When a drive tray's lever is released, it should swing out by itself so that fingers can get behind it. This spring does that.
- It sits round the lever's hinge post, 6 mm across. A 7 mm hexagon on the post ends 2.85 above the tray's underside; the roof is at 9.5.
- It pushes between the lever's inside face, 5.4 mm in front of the post's axis when shut, and a fixed wall 8.0 behind the axis. The lever's face has air slots 2.75 to 4.15 above the tray's underside; between two of them stands a bar 1 mm wide, 4.5 to 5.5 from the axis towards the knob.
- The lever opens 52°. At least 8 N mm must remain there.
- Shut, it may add no more than 0.5 N at the knob, 70 mm from the post.
- Indoor and vehicle use, 50,000 a year.

The post is there to wind round and the motion is a turn, so this is a torsion spring with two straight legs, one on each face. I use 0.7 mm wire of 301 spring stainless, which needs no coating.

The coil's mean diameter is 7.2, so it clears the post by 0.25 all round. Shutting the lever winds it tighter, by about 2%, and it still runs free. Some 7.2 turns at 0.78 pitch stand 6.3 high, in the 6.65 between hexagon and roof.

The rate is 190,000 x 0.7⁴ / (64 x 7.2 x 7.2) = 13.7 N mm per radian. Fitted with 45° of preload it gives 11 N mm open and 23 shut, or 0.33 N at the knob. The wire then sees 32 x 23 / (π x 0.7³), about 690 MPa, which is moderate for spring wire. The legs are 6.1 and 7.7 long, enough to reach their faces. The lever's leg ends on the bar between the slots, 4.9 from the axis and only 0.4 from the nearer slot, so its length is held to ±0.2.

The part in CadQuery (millimetres):

```python
"""Opening spring, drawn as fitted with the lever open. Free, it is wound 45° less: 7.08 turns of 7.33 mean diameter.

The z axis is the post's, and the fixed wall lies towards +y. z = 0 is the middle of the wire at the coil's lower end,
3.25 above the tray's underside.
"""

from math import cos, radians, sin
import cadquery as cq

T = 0.7
LEVER_T = 0.8
PIVOT_Y = 6.2
OPEN = 52  # the lever's swing
REAR_Y = 14.9
COIL_WIRE, COIL_R, COIL_PITCH, COIL_TURNS = 0.7, 3.6, 0.78, 7  # the opening spring
LEG_LEVER, LEG_FRAME = 15, 40  # angles between the spring's legs and what they press on


def spring_wire():
    """The opening spring about the pivot: angle where its coil starts, degrees wound, lengths of its legs."""
    a, b = radians(LEG_LEVER), radians(LEG_FRAME)
    start = OPEN + LEG_LEVER - 90
    on_lever = (PIVOT_Y - LEVER_T - (COIL_R + COIL_WIRE / 2) * cos(a)) / sin(a)
    on_frame = (REAR_Y - T - PIVOT_Y - (COIL_R + COIL_WIRE / 2) * cos(b)) / sin(b)
    return start, 360 * COIL_TURNS + 90 - LEG_FRAME - start, on_lever, on_frame


def spring_legs():
    """Root and tip of the leg on the lever, and of the leg on the frame."""
    start, wound, on_lever, on_frame = spring_wire()
    legs = []
    for angle, z, leg in ((start, 0, -on_lever), (start + wound, COIL_PITCH * wound / 360, on_frame)):
        c, s = cos(radians(angle)), sin(radians(angle))
        legs.append([cq.Vector(COIL_R * c - y * s, COIL_R * s + y * c, z) for y in (0, leg)])
    return legs


start, wound, *_ = spring_wire()
(root_1, tip_1), (root_2, tip_2) = spring_legs()
coil = cq.Wire.makeHelix(COIL_PITCH, COIL_PITCH * wound / 360, COIL_R).rotate(
    cq.Vector(0, 0, 0), cq.Vector(0, 0, 1), start
)
wire = cq.Wire.assembleEdges(
    [cq.Edge.makeLine(tip_1, root_1), *coil.Edges(), cq.Edge.makeLine(root_2, tip_2)]
)
spring = (
    cq.Workplane(cq.Plane(origin=tip_1, normal=root_1 - tip_1))
    .circle(COIL_WIRE / 2)
    .sweep(wire, transition="transformed")
)

result = spring
```
